This guard closes the back of a cart's top deck, so that a wafer pod pushed too far in, or knocked off its pins, cannot fall behind. Its seat is the top of a 30 mm wide, 680 mm long rear rail, and it lies flush with the rail's outer face. At both ends it turns 90° into hollow side guards, 25 mm wide and 40 mm high, flush with the ends of the rail. The rail has a 3 mm breather hole at mid-length, 15 mm in from its outer face. That hole is the only way out for hot air from all three guards during joining. From the rail's hollow the air leaves by two vents low in the frame, which are welded shut last. Pin tips stand 40 mm above the rail, and a pod weighs 10 kg. Surfaces see alcohol wipes. 200 a year are needed.

Three guards have to read and clean as one U, so this one uses the side guards' section: 25 × 40 × 1.5 box tube in 304, sawn from stock. Its top is level with the pin tips.

Each end is mitred at 45°, with the outer face at the rail's full 680 mm. The mitres leave no end to cap, and they open the side guards' bores into this one.

The shared hollow then needs one outlet: a 3 mm hole in the underside at mid-length. It is set 2.5 mm inward of the tube's centreline, because the rail is 5 mm wider and its hole is on its own centre. The joint hides the hole, but the hole opens into the rail: an unbroken seam round the guard, and the frame's two vents welded shut last, are what keep anything from entering it later. On the inside, 5 mm of rail stays free for the seam.

The part in build123d (millimetres):

```python
"""Upper rear rim."""

from build123d import *

WIDTH, DEPTH = 680, 630
TUBE, CORNER = 30, 2
WALL = 1.5
LOWER_DECK, UPPER_DECK = 230, 680  # top of the rails, level with the mats
RIM_W, RIM_H = 25, 40  # both decks; as high as the pins, so that a displaced pod meets them
CROSS, CROSS_HOLE = 20, 12.3  # a tube under each row of pins
VENT = 3
SHEET = 2
FOOT_T = 4
HANDLE_SPAN = 510
POD_Y = -40  # the wafers' axis; one pattern of pins, SEMI E57, serves both decks
PIN_X, PIN_DOOR_Y, PIN_BACK_Y = 115, 80, -120
CASTOR_H = 145
LEG_X = (WIDTH - TUBE) / 2
INNER_W, INNER_D = WIDTH - 2 * TUBE, DEPTH - 2 * TUBE
LEG_FOOT = CASTOR_H + FOOT_T
LEG_L = UPPER_DECK - TUBE - LEG_FOOT
TOP, UNDER, INNER, OUTER = 0, 180, -90, 90
TO_RIM = [(0, 0, VENT, TOP)]
TO_RAIL = [(0, (RIM_W - TUBE) / 2, VENT, UNDER)]
TO_CROSS = [(POD_Y + y, 0, VENT, INNER) for y in (PIN_BACK_Y, PIN_DOOR_Y)]
TO_LEGS = [(side * (LEG_X - TUBE / 4), 0, VENT, UNDER) for side in (-1, 1)]
TO_HANDLE = [(side * HANDLE_SPAN / 2, 0, VENT, OUTER) for side in (-1, 1)]
TO_LOWER_RAILS = [(LEG_FOOT + LEG_L / 2 - LOWER_DECK + TUBE / 2, 0, VENT, wall) for wall in (TOP, INNER)]
TO_AIR = [(0, 0, VENT, UNDER)]
TUBES = {
    "leg": (LEG_L, TUBE, TUBE, (), TO_LOWER_RAILS),
    "top_front_rail": (WIDTH, TUBE, TUBE, (-1, 1), []),
    "top_side_rail": (DEPTH, TUBE, TUBE, (-1, 1), TO_CROSS),
    "top_rear_rail": (WIDTH, TUBE, TUBE, (-1, 1), TO_RIM + TO_LEGS + TO_HANDLE),
    "lower_front_rail": (INNER_W, TUBE, TUBE, (), []),
    "lower_side_rail": (INNER_D, TUBE, TUBE, (), TO_RIM + TO_CROSS + TO_AIR),
    "lower_rear_rail": (INNER_W, TUBE, TUBE, (), TO_RIM),
    "front_cross_member": (INNER_W, CROSS, CROSS, (), [(0, 0, CROSS_HOLE, wall) for wall in (TOP, UNDER)]),
    "rear_cross_member": (INNER_W, CROSS, CROSS, (), [(x, 0, CROSS_HOLE, wall) for wall in (TOP, UNDER) for x in (-PIN_X, PIN_X)]),
    "lower_side_rim": (INNER_D, RIM_W, RIM_H, (), TO_RAIL),
    "lower_rear_rim": (INNER_W, RIM_W, RIM_H, (), TO_RAIL),
    "upper_side_rim": (DEPTH - SHEET, RIM_W, RIM_H, (1,), []),
    "upper_rear_rim": (WIDTH, RIM_W, RIM_H, (-1, 1), TO_RAIL),
}


def on_wall(w, h, along, across, wall):
    """A place on a box tube's outside, with z pointing out."""
    return Rot(X=wall) * Pos(along, across, (h if wall in (TOP, UNDER) else w) / 2)


def box_tube(length, w, h, mitred, holes):
    """Along x, about its middle; mitres leave the outer face, at -y, longest."""
    with BuildPart() as tube:
        with BuildSketch(Plane.YZ):
            RectangleRounded(w, h, CORNER)
            RectangleRounded(w - 2 * WALL, h - 2 * WALL, CORNER - WALL, mode=Mode.SUBTRACT)
        extrude(amount=length / 2, both=True)
        for end in mitred:
            split(bisect_by=Plane((end * length / 2, -w / 2, 0), z_dir=(-end, -1, 0)))
        for along, across, d, wall in holes:
            with Locations(on_wall(w, h, along, across, wall)):
                Cylinder(d / 2, 4 * WALL, mode=Mode.SUBTRACT)
    return tube.part


result = box_tube(*TUBES['upper_rear_rim'])
```
